Two of these clamp a threaded sensor in a machine bracket, one from each side.

- Thread M30 x 1.5, 6H, on a stainless barrel.
- The bracket's hole is 30.5 mm. The nut bears directly on the bracket, with nothing in between.
- It is turned with a 36 mm spanner, to 100 Nm, which gives about 17 kN of clamp force on dry threads.
- It must tighten smoothly and not shake loose on a vibrating machine.
- The barrel leaves at most 5.6 mm of length for each nut.
- It sees coolant and hot wash water.
- Each sensor needs two, so 100,000 a year.

With no washer, the nut has to lock by its own face. A raised ring, 32 to 35 mm across at its top, bears outside the hole and carries 24 teeth, 0.7 mm deep. Long ramps slide when the nut is tightened; steep flanks bite when it turns back. The flat crests total about 16 mm², so the 20 kN that a pasted thread gives presses them into steel at over 1,200 MPa. They mark the bracket.

The body is 4.4 mm thick and the ring 1 mm, 5.4 in all. About 4.1 mm of thread engages, which at 20 kN shears the barrel's thread at roughly 73 MPa on average. The section is thin, so the 100 Nm must be proved by test, with the paste on. Nut and barrel are both stainless, and dry threads can gall and seize before 100 Nm is reached. So each nut's thread gets a thin coat of water-resistant anti-seize paste before it goes on the barrel. Paste on the barrel would be pushed ahead of the nut towards the teeth, which must stay dry. It lowers the thread's friction from about 0.17 to 0.11, so 100 Nm clamps with about 20 kN instead of 17.

Stainless 304 is forged from wrought bar, then faced and threaded. At 100,000 a year, dies form hexagon and teeth together, where cutting 24 teeth in each nut would take long. The corners have a radius of 2.5 mm, and the ring tapers along the dies' pull.

The part in build123d (millimetres):

```python
"""Lock nut. Each tooth has a ramp that slides when the nut is tightened, and a steep flank that bites when it loosens."""

from math import radians, tan
from build123d import *

BARREL_D = 30                                 # the nut's thread gets anti-seize paste, its teeth stay dry
NUT_FLATS, NUT_CORNER_R, NUT_T = 36, 2.5, 4.4
NUT_FACE_D, NUT_BEVEL = 34.6, 20              # the turned outer face, and the cone from it to the corners
NUT_SINK_D, NUT_SINK = 31, 30                 # countersink, and its angle from the face
CROWN_D, CROWN_TOP_D, CROWN_ID, CROWN_H = 35.6, 35, 32, 1   # the raised ring that carries the teeth
TEETH, TOOTH_H = 24, 0.7
TOOTH_LAND, TOOTH_FLANK = 1.5, 0.6            # degrees of each pitch: flat crest, steep flank
NUT_H = NUT_T + CROWN_H


def section(*points):
    """A half section, from (diameter, z) corners, ready to revolve about z."""
    with BuildSketch(Plane.XZ) as sketch:
        with BuildLine():
            Polyline([(d / 2, z) for d, z in points], close=True)
        make_face()
    return sketch.sketch


def nut_outline():
    with BuildSketch() as outline:
        RegularPolygon(NUT_FLATS / 2, 6, major_radius=False)
        fillet(outline.vertices(), NUT_CORNER_R)
    return outline.sketch


past = 1.2 * NUT_FLATS
with BuildPart() as gap:
    for angle, depth in ((TOOTH_LAND - 360 / TEETH, 0), (-TOOTH_FLANK, TOOTH_H), (0, 0)):
        with BuildSketch(Plane.XZ.rotated((0, 0, angle))), Locations((BARREL_D / 2, NUT_H - depth)):
            Rectangle((NUT_FLATS - BARREL_D) / 2, CROWN_H + depth, align=Align.MIN)
    loft(ruled=True)
with BuildPart() as nut:
    extrude(nut_outline(), NUT_H)
    revolve(section(
        (NUT_SINK_D, 0), (NUT_FACE_D, 0), (past, (past - NUT_FACE_D) / 2 * tan(radians(NUT_BEVEL))), (past, NUT_T),
        (CROWN_D, NUT_T), (CROWN_TOP_D, NUT_H), (CROWN_ID, NUT_H), (BARREL_D, NUT_T),
        (BARREL_D, (NUT_SINK_D - BARREL_D) / 2 * tan(radians(NUT_SINK)))), Axis.Z, mode=Mode.INTERSECT)
    with PolarLocations(0, TEETH, start_angle=-TOOTH_LAND):
        add(gap.part, mode=Mode.SUBTRACT)

result = nut.part
```
